- Carries one rotor of a toy drone in two plain bushes. The gear wheel drives the propeller directly, so the shaft passes no drive torque.
- Datum: the lower bush's running face, which looks down; z up, mm.
- Bushes: oil-filled bronze, bore 2.0, from z 0 to 3 and 7.4 to 10.4. The lower flange is 4.5 across.
- Wheel: acetal, with a 1.85 bore, 9.85 deep from the face that runs over the upper bush to a shoulder. It is pressed on from above until the shaft's tip meets that shoulder, and must then leave 0.3 of end play over the upper bush.
- Thrust: 0.54 N upward, at up to 6,500 rpm.
- Below the lower bush: a 4.9 bore, closed at z -1.4.
- Life: hundreds of flights without oiling.
- 240,000 a year.

End play is set by length alone: 10.4 + 0.3 + 9.85 = 20.55 mm from the head's face to the tip. The press then needs no gauge.

The thrust pulls upward, so a head of 3.6 mm bears on the lower bush. It has about 7 mm² of face, under 0.1 MPa. The head is 0.8 mm thick and stays clear of the closed floor at either end of the play.

Cold heading forms head and stem from wire with little waste. I use 420 steel because it hardens, and the journal runs on bronze for the product's life. The journal is ground to 1.96 mm, 0.04 mm under the bushes, and ends 10.7 mm above the head's running face. Grinding can't leave a sharp corner at the head. There is only 0.02 mm of room all round, so a larger radius would ride on the bush's square edge and hold the head off its face. The journal therefore has a relief groove against the head, 0.3 mm wide and 0.1 mm deep, where a radius of up to 0.1 mm stays clear of that edge, even when the journal leans on one side of the bore. The groove is turned before the shaft is hardened. In flight it takes 0.3 mm from the lower bush's 3 mm of bearing; the journal covers the rest, and the whole of the upper bush.

Above it the stem drops to 1.9 mm. It passes through the bushes freely and grips the wheel's 1.85 mm bore, helped by a knurl. A plain stem would be only 0.05 mm larger than the bore, and acetal creeps; over the knurl's 20 straight ridges it is 0.11 mm. They are rolled before hardening, from 11.5 to 17 mm above the head's running face, and measure at most 1.96 mm over their crests, so that they pass the bushes. The tip is chamfered to start the press.

The part in CadQuery (millimetres):

```python
"""Rotor shaft. The origin is the head's running face, which thrust holds against the brief's datum. The heights named _Z and _TOP are from the drone's floor, 14.2 below that datum."""

import cadquery as cq

JOURNAL_D = 1.96
STEM_D = 1.9
SHAFT_POINT = 0.2
SHAFT_HEAD_D = 3.6
SHAFT_HEAD = 0.8
LOWER_BUSH_Z, UPPER_BUSH_Z = 14.2, 24.6  # the flanges' running faces; the upper bush reaches up into the wheel, under the mesh
END_PLAY = 0.3  # left when the wheel is pressed on until the shaft's tip meets the shoulder in its bore
SHAFT_Z, SHAFT_TOP = LOWER_BUSH_Z - END_PLAY / 2, 34.6  # the head's running face, and the tip
JOURNAL_LENGTH = UPPER_BUSH_Z - LOWER_BUSH_Z + END_PLAY
RELIEF_WIDE, RELIEF_DEEP = 0.3, 0.1  # the groove against the head, where the grinding wheel runs out
KNURL, KNURL_D, KNURL_RIDGES = (11.5, 17), 1.96, 20  # its ends above the head's running face, and its greatest size over the crests, which must pass the bushes


def shaft_profile(journal):
    """Head, journal and stem. The head bears the thrust; the stem passes through the bushes even where it is knurled."""
    r, top = STEM_D / 2, SHAFT_TOP - SHAFT_Z
    return [(0, -SHAFT_HEAD), (SHAFT_HEAD_D / 2, -SHAFT_HEAD), (SHAFT_HEAD_D / 2, 0), (journal / 2 - RELIEF_DEEP, 0),
            (journal / 2 - RELIEF_DEEP, RELIEF_WIDE), (journal / 2, RELIEF_WIDE), (journal / 2, JOURNAL_LENGTH), (r, JOURNAL_LENGTH + 0.2),
            (r, top - SHAFT_POINT), (r - SHAFT_POINT, top), (0, top)]


shaft = cq.Workplane("XZ").polyline(shaft_profile(JOURNAL_D)).close().revolve(360, (0, 0, 0), (0, 1, 0))

# the knurl's ridges, rooted in the stem
ridge = cq.Workplane("XY").polyline([(0, 0), (-0.1, 0.1), (-0.1, -0.1)]).close().extrude(KNURL[1] - KNURL[0]).val()
ridges = (
    cq.Workplane("XY", origin=(0, 0, KNURL[0]))
    .polarArray(KNURL_D / 2, 0, 360, KNURL_RIDGES)
    .eachpoint(lambda loc: ridge.moved(loc), useLocalCoordinates=True)
)

result = shaft.union(ridges)
```
